A foot-mounted motor drives a V-belt inside a machine frame. It needs a base on the one beam that runs beneath it.

Datum: the middle of the motor's feet, with x along the direction in which the belt is tightened.

- Motor: IEC size 71, about 6 kg, with 7 mm foot holes for M6 screws at x = ±56 and y = ±45 mm.
- Beam: 73 mm wide with a flat top, running along y under the datum. The base is welded to it.
- The motor must slide 25 mm either way in x, to fit and to tighten the belt.
- The belt pulls the shaft with about 200 N.
- Screws must go in from below with the beam in place.
- Dusty workshop; 40 a year.

The awkward point is the beam. When the motor slides, its inner screws come to 31 mm from the middle, which is over the beam's 36.5 mm half-width. A flat plate on the beam would leave no room for their heads.

So the base is a channel, laser-cut from 4.76 mm S235 and bent twice. It stands on its flanges across the beam, 30 mm high, which leaves 25 mm under the web. An M6 head with its washer takes under 6 mm of that.

Four slots, 7 mm wide and 50 mm between end centres, give the 25 mm each way. The web is 190 mm long, so 10 mm of metal remain beyond the slots. At 160 mm wide, the slots lie well inside the bends, whose inner radius is 5 mm. The flanges also stiffen the web against the belt's pull.

The model, in build123d:

```python
"""Motor plate. A channel whose top is z = 0. It stands on its flanges, so the motor's screws pass over the bearer."""

from build123d import *

LOOSE = {5: 6, 6: 7}  # screw size: width of its clearance hole or slot
PLATE_5 = 4.76


def grid(dx, dy):
    return [(-dx / 2, -dy / 2), (dx / 2, -dy / 2), (dx / 2, dy / 2), (-dx / 2, dy / 2)]


MOTOR_A = 112
MOTOR_B = 90
MOTOR_PLATE_L, MOTOR_PLATE_W, MOTOR_PLATE_H, MOTOR_PLATE_BEND = 190, 160, 30, 5
MOTOR_SCREW, MOTOR_TRAVEL = 6, 50  # half of it takes the belt up, as ISO 155 asks; half slackens it


def motor_slots():
    with BuildSketch() as slots:
        with Locations(*grid(MOTOR_A, MOTOR_B)):  # the motor slides to tighten the belt
            SlotCenterToCenter(MOTOR_TRAVEL, LOOSE[MOTOR_SCREW])
    return slots.sketch


with BuildPart() as plate:
    with BuildSketch(Plane.YZ):
        with Locations((0, -MOTOR_PLATE_H)):
            RectangleRounded(MOTOR_PLATE_W, 2 * MOTOR_PLATE_H, MOTOR_PLATE_BEND + PLATE_5)
            RectangleRounded(MOTOR_PLATE_W - 2 * PLATE_5, 2 * (MOTOR_PLATE_H - PLATE_5), MOTOR_PLATE_BEND, mode=Mode.SUBTRACT)
            Rectangle(MOTOR_PLATE_W, MOTOR_PLATE_H, align=(Align.CENTER, Align.MAX), mode=Mode.SUBTRACT)
    extrude(amount=MOTOR_PLATE_L / 2, both=True)
    extrude(motor_slots(), amount=PLATE_5, dir=(0, 0, -1), mode=Mode.SUBTRACT)

result = plate.part
```
